On a model helicopter's tail boom, this part holds the servo that works the tail rotor's pitch. Two clips on the 22 mm boom, 48 mm apart along it, each offer a flat ear with an M2.5 screw 17 mm from the boom's axis. The clips' rings reach 13.5 mm from that axis and the ears 21 mm. The ears are 8 mm thick, centred on the axis. The servo lies along the boom; its case is 40 x 20 mm, its screws are on 48 x 10 mm, and its case must pass outside the ears. It pushes and pulls a rod along the boom with up to 46 N. The rod runs under the boom, 30 mm from its axis at the servo. The part works outdoors, in vibration, and 1,000 are needed a year.

A flat plate can bridge both ears and take the servo's lugs directly. I cut it by laser from 1.5 mm 7075-T6 and anodise it black.

The servo window, 41 x 21 mm, centres 38 mm from the boom's axis. Its inner edge then lies at 27.5 mm, 6.5 mm outside the ears. The rod runs only 30 mm from the boom's axis, so a 20 mm horn has to point inward; pointing outward, it would hold the rod at least 58 mm away. The horn's ball then stands 38 - 20 = 18 mm out, 1 mm beyond the clip screws, and √(30² - 18²) = 24 mm to the side of the axis, which is 20 mm off the ears' face. The clips are turned round the boom until the ball meets the rod. Each clip screw takes half the rod's force, 23 N, along the boom, and the rod's tipping pulls on it with 46 x 20 / 48 = 19 N. That is little for an M2.5 screw.

The plate is 57 mm long. It starts at 13.5 mm, where the clips' rings end, and stops at 54 mm, which leaves a rim of 5.5 mm outside the window. Two legs, 9.5 mm wide, reach the ears, with a notch between them.

CAD program (build123d, mm):

```python
"""Tail servo plate. x away from the boom's axis, y along it."""

from build123d import *

CLEAR = {2.5: 2.7, 3: 3.2}
PLATE_T = 1.5
SERVO_WINDOW, SERVO_HOLES = (41, 21), (48, 10)  # standard servo, 40 x 20
CLIP_X = (-279, -231)
CLIP_SCREW = 17


def outline(points):
    """A polygon; a third number rounds that corner."""
    with BuildSketch() as sketch:
        Polygon(*[p[:2] for p in points], align=None)
        for x, y, *radius in points:
            if radius:
                fillet(sketch.vertices().sort_by_distance((x, y, 0))[0], radius[0])
    return sketch.sketch


def both_sides(points):
    """Points on the +y side, completed by their mirror images."""
    return points + [(x, -y, *rest) for x, y, *rest in points[::-1] if y]


def servo_cutout():
    with BuildSketch() as sketch:
        RectangleRounded(*SERVO_WINDOW, 1.5)
        with GridLocations(*SERVO_HOLES, 2, 2):
            Circle(CLEAR[2.5] / 2)
    return sketch.sketch


leg, reach, top = (CLIP_X[1] - CLIP_X[0]) / 2, 28.5, 54
with BuildPart() as part:
    with BuildSketch():
        add(outline(both_sides([(22, leg - 5, 2), (13.5, leg - 5, 2), (13.5, reach, 2), (top, reach, 2)])))
        add(Pos(38, 0) * Rot(0, 0, 90) * servo_cutout(), mode=Mode.SUBTRACT)
        with Locations((CLIP_SCREW, leg), (CLIP_SCREW, -leg)):
            Circle(CLEAR[2.5] / 2, mode=Mode.SUBTRACT)
    extrude(amount=PLATE_T)

result = part.part
```
